- An arm that pulls and pushes the moving end of a cable chain along with a carriage.
- Datum: the rear face of the carriage's mast, midway between two screw holes; measure up, sideways and to the rear.
- Mast: two M4 screws come through from the front, 12 mm either side, and need threads behind.
- Chain: its end flange lies in an upright plane 30 mm to one side, and the chain leads off toward the mast's middle. Two M4 screws hold it, 8.8 mm up, at 45.5 and 85.5 mm to the rear. These need threads too. The flange is 73 mm from front to rear and 36 mm high, with its middle 65.5 mm to the rear and 0.8 mm up.
- Force: about 20 N sideways at the chain's middle, reversing with every stroke.
- Screws must go in from the front and from the chain's side only.
- Dry workshop; 50 a year.

The two screw faces stand at right angles, so the arm is one strip bent once. It is 4 mm S235, laser cut, bent on a brake and powder coated.

The thickness comes from the threads: M4 in 4 mm of steel has more than five turns, so no nuts are needed on the hidden sides. It also keeps the arm stiff. At 65.5 mm to the rear, 20 N bends the 44 mm wide leg with 1,310 N mm. That is 11 MPa and less than 0.1 mm of movement, low enough for a load that reverses all day.

The short leg is 60 mm long and covers both mast screws, with the bend beyond them. The long leg reaches 104 mm to the rear, 18.5 mm past the last chain screw. The chain's flange lies on the inner face of the bend, far enough from the radius to sit flat.

CAD program (FreeCAD, mm):

```python
"""Chain driver. The origin is the datum on the mast; x points up and -z to the rear, and the chain's flange lies at y = -30."""

import FreeCAD as App
import Part
from FreeCAD import Vector
import math

EAST = Vector(1, 0, 0)


def pm(v, about=0):
    return about - v, about + v


Y_AT = 645
Y_HEIGHT = 194
BLOCK = 130
TROUGH_T = 1.5
BRACE_T = 4
Y_CHAIN = dict(pitch=39, h=36, bend=6, sheet=TROUGH_T)
RIB_H = 2.5
Y_TROUGH = (972, -60, 248)
UPRIGHT = (906.5, Y_AT, Y_HEIGHT + BLOCK / 2 + 10)
END_BOLT = (14, 20)
Z_END_BOLT = (28, 12)
FLAG_Y, FLAG_H, FLAG_L = -30, 44, 104  # the chain's face sideways from the datum, the strip's width, and its reach to the rear


def bend_width(chain):
    return chain["pitch"] / math.sin(math.pi / 2 / chain["bend"])


def ride(chain):
    """Height of a chain's pivots over the underside of the sheet-metal trough that it runs in."""
    return chain["sheet"] + RIB_H + chain["h"] / 2 + 0.1


Z_PIVOT = 179
FLAG_RISE = Y_TROUGH[2] + ride(Y_CHAIN) + bend_width(Y_CHAIN) + 8 - UPRIGHT[2] - Z_PIVOT + Z_END_BOLT[0]
TAP = 4


def bent(y_end, y_face, z_end, t, x0, x1):
    """Strip with its top at z = 0, bent down at y_face."""
    inner = t
    outer = inner + t
    yc, zc = y_face + inner, -outer  # centre of the bend
    c = math.sqrt(0.5)

    def at(y, z):
        return Vector(x0, y, z)

    def arc(start, r, end):
        return Part.Arc(start, at(yc - r * c, zc + r * c), end).toShape()

    top = Part.makePolygon([at(y_face - t, zc), at(y_face - t, z_end), at(y_face, z_end), at(y_face, zc)])
    side = Part.makePolygon([at(yc, -t), at(y_end, -t), at(y_end, 0), at(yc, 0)])
    edges = top.Edges + [arc(at(y_face, zc), inner, at(yc, -t))]
    edges += side.Edges + [arc(at(yc, 0), outer, at(y_face - t, zc))]
    return Part.Face(Part.Wire(edges)).extrude(EAST * (x1 - x0))


flag = bent(26, FLAG_Y, -FLAG_L, BRACE_T, *pm(FLAG_H / 2))
holes = [Part.makeCylinder(TAP / 2, BRACE_T, Vector(0, y, -BRACE_T)) for y in pm(Z_END_BOLT[1])]
holes += [
    Part.makeCylinder(TAP / 2, BRACE_T, Vector(FLAG_RISE, FLAG_Y - BRACE_T, z), Vector(0, 1, 0))
    for z in pm(END_BOLT[1], UPRIGHT[0] - Y_TROUGH[0])
]

result = flag.cut(holes)
Part.show(result)
```
